Three small gearboxes in a cleaning robot use the same first reduction. This gear takes the motor's pinion and drives the next wheel, turning freely on a fixed steel pin. Heights are from the motor's mounting face.

- Motor pinion: PA6, module 0.5, 12 teeth, profile shift +0.3, height 2.2 to 7.8 mm, 13.5 mm from the pin.
- Next wheel: PA6, module 0.6, 46 teeth, shift −0.3, height 8 to 13 mm, 17.4 mm from the pin.
- Pin: 2 mm. It stands in a boss 4.2 mm across that ends at 3.6 mm. The case's floor is at 2 mm, its lid at 14 mm.
- Speed up to about 1,860 rpm, with 0.05 N m at stall.
- No upkeep for the life of the product.
- 180,000 a year.

The centre distances settle the teeth: 42 of module 0.5 on the wheel, 12 of module 0.6 on the pinion. Wheel and pinion are one acetal moulding, which runs well on steel and against PA6.

The 12-tooth pinion has a shift of +0.3, just enough to avoid undercut; the wheel has −0.3 to suit its mate. At stall the pinion carries 0.05 / 0.0036 = 14 N. Over 5 mm of face, with a form factor of 0.3, that is about 16 MPa.

The bore is 2.15 mm. A recess in the lower face drops over the pin's boss, and a collar runs up to the lid, with 0.15 mm of play at each end. This holds the lower face at least 0.35 mm off the case's floor, so the gate can sit there and its mark touches nothing. The wheel's web is sunk 1.3 mm from both faces, which evens out the wall and helps the teeth to shrink true.

The model, in CadQuery:

```python
"""First gear."""

import math
import cadquery as cq

WALL = 2
DRAFT = 0.6  # degrees
ROOT_FILLET = WALL / 4  # the roots of ribs and bosses
PLAY = 0.3
LEAD_IN = 0.3
STAGE_1 = (0.5, 12, 42)
STAGE_2 = (0.6, 12, 46)
SHIFT, BACKLASH = 0.3, 0.2  # in modules
FACE, LEVEL_1, LEVEL_2, CASE_H = 5, 2.5, 8, 14  # along the axles, from the motor's face
GEAR_PIN_D = 2
PIN_BOSS_D = 4.2
PIN_BOSS_TOP = 3.6


def polar(r, angle):
    return r * math.cos(math.radians(angle)), r * math.sin(math.radians(angle))


def level(z):
    return cq.Workplane("XY", origin=(0, 0, z))


def teeth(module, count, shift, z0, z1):
    """An involute outline of 20 degrees, with a tooth on +x, extruded from z0 to z1."""
    pitch, angle = module * count / 2, math.radians(20)
    base, tip, root = pitch * math.cos(angle), pitch + module * (1 + shift), pitch - module * (1.25 - shift)

    def involute(a):
        return math.tan(a) - a

    def half(r):
        return math.degrees(
            (math.pi / 2 + 2 * shift * math.tan(angle) - BACKLASH / 2) / count
            + involute(angle)
            - involute(math.acos(min(base / r, 1)))
        )

    radii, step = (root, (max(root, base) + tip) / 2, tip), 360 / count
    outline = level(z0)
    for k in range(count):
        up, down = ([polar(r, k * step + side * half(r)) for r in radii] for side in (-1, 1))
        outline = outline.lineTo(*up[0]) if k else outline.moveTo(*up[0])
        outline = outline.threePointArc(up[1], up[2]).lineTo(*down[2]).threePointArc(down[1], down[0])
    return outline.close().extrude(z1 - z0)


# A toothed rim on a central web
module, _, count = STAGE_1
recess_d = module * (count - 3.1) - 3.6
hub_d = STAGE_2[0] * (STAGE_2[1] + 3)
lower_recess = (
    level(LEVEL_1).circle(recess_d / 2).circle(hub_d / 2).extrude(1.3)
    .faces(">Z").edges().fillet(ROOT_FILLET)
)
upper_recess = (
    level(LEVEL_1 + FACE).circle(recess_d / 2).circle(hub_d / 2).extrude(-1.3)
    .faces("<Z").edges().fillet(ROOT_FILLET)
)
wheel = teeth(module, count, -SHIFT, LEVEL_1, LEVEL_1 + FACE).cut(lower_recess).cut(upper_recess)

pinion = teeth(STAGE_2[0], STAGE_2[1], SHIFT, LEVEL_1 + FACE, LEVEL_2 + FACE)
boss = level(LEVEL_2).circle(PIN_BOSS_D / 2).extrude(CASE_H - 0.15 - LEVEL_2)

mouth = PIN_BOSS_TOP + 0.15
pocket = level(LEVEL_1).circle(PIN_BOSS_D / 2 + PLAY).extrude(mouth - LEVEL_1, taper=DRAFT)

# The room of a hole with a lead-in at its mouth
bore_r = (GEAR_PIN_D + 0.15) / 2
bore = (
    cq.Workplane("XZ")
    .polyline([(0, mouth), (bore_r + LEAD_IN, mouth), (bore_r, mouth + LEAD_IN), (bore_r, CASE_H), (0, CASE_H)])
    .close()
    .revolve(360, (0, 0, 0), (0, 1, 0))
)

result = wheel.union(pinion).union(boss).cut(pocket).cut(bore)
```
